- A camera turret of 4.8 kg hangs from this piece and is raised and lowered by 170 mm inside a drone.
- Turret: four M6 screws on an 84 mm square, through rubber dampers. Datum: its axis. Its plug and leads come up the middle.
- Two safety screws in 8 mm sleeves, 50 mm fore and aft of the axis, must stand free but stop the turret if it swings by about 4 mm. Their 18 mm washers, 3 mm above the plate, must hold it up if the rubber tears.
- Guide bushes: 21 mm bodies, 86 mm either side, 90 mm aft; each with four M4 on a 32 mm circle.
- Lead nut: 10.2 mm body, 116 mm aft, four M3 on a 16 mm circle.
- Launch: 8 g along the fuselage; the turret's centre of mass is 120 mm below.
- Yearly need: 12.

The launch governs, not the weight. 4.8 kg at 8 g is 377 N, and 120 mm below the plate that makes 45 N m of bending toward the guide bushes. The weight, 47 N at 90 mm, adds 4 N m. A flat plate of 6061-T6, 5 mm thick and 220 mm wide there, keeps 178 mm beside the bush seats; averaged over that width it bears 49,000 x 6 / (178 x 25) = 66 MPa. That is low enough to do without ribs or folds, so laser cutting gives the whole form. A jig then adds the threads and the exact bush seats.

The outline narrows toward the turret, where the moment is smaller. A 60 mm hole in the middle passes plug and leads.

The safety screws' holes are 15 mm, so an 8 mm sleeve has 3.5 mm of room all round, and the 18 mm washer on top of it can't fall through. The dampers work freely in flight, and the metal meets only under a hard jolt, as at launch, or if the rubber tears. All fixings are reached from above.

The model, in build123d:

```python
"""Carriage. The turret's axis stands at x = 0, y = 972; y points aft, and z up from the plate's underside."""

import math
from functools import cache
from build123d import *

SIDES = {1: "Left", -1: "Right"}
CUT = Mode.SUBTRACT
TURRET_Y = 972
TURRET_MOUNTS = [(x, y) for x in (-42, 42) for y in (-42, 42)]
CATCHES = [(0, -50), (0, 50)]
CATCH_HOLE = 15
GUIDE_X = 86
GUIDE_Y = 1062
BUSH_SEAT = 21.02
LEAD_Y = 1088
LIFT_T = 5


def ring(d, count, start=0):
    return [(d / 2 * math.cos(a), d / 2 * math.sin(a)) for k in range(count) for a in [math.radians(start + 360 * k / count)]]


GUIDES = [(s * GUIDE_X, GUIDE_Y) for s in SIDES]
BUSH_SCREWS = [(x + u, y + v) for x, y in GUIDES for u, v in ring(32, 4, 45)]
NUT_SCREWS = [(x, LEAD_Y + y) for x, y in ring(16, 4)]


@cache
def make_carriage():
    with BuildPart() as carriage:
        with BuildSketch() as outline:
            Polygon((0, TURRET_Y - 70), (56, TURRET_Y - 54), (GUIDE_X + 24, GUIDE_Y - 22), (GUIDE_X + 24, GUIDE_Y + 24), (20, LEAD_Y + 18), (-20, LEAD_Y + 18),
                    (-GUIDE_X - 24, GUIDE_Y + 24), (-GUIDE_X - 24, GUIDE_Y - 22), (-56, TURRET_Y - 54), align=None)
            fillet(outline.vertices(), 10)
            with Locations((0, TURRET_Y)):
                Circle(30, mode=CUT)
                with Locations(*TURRET_MOUNTS):
                    Circle(3.3, mode=CUT)
                with Locations(*CATCHES):
                    Circle(CATCH_HOLE / 2, mode=CUT)
            with Locations(*GUIDES):
                Circle(BUSH_SEAT / 2, mode=CUT)
            with Locations(*BUSH_SCREWS):
                Circle(2, mode=CUT)
            with Locations((0, LEAD_Y)):
                Circle(5.25, mode=CUT)
            with Locations(*NUT_SCREWS):
                Circle(1.5, mode=CUT)
        extrude(amount=LIFT_T)
    return carriage.part


result = make_carriage()
```
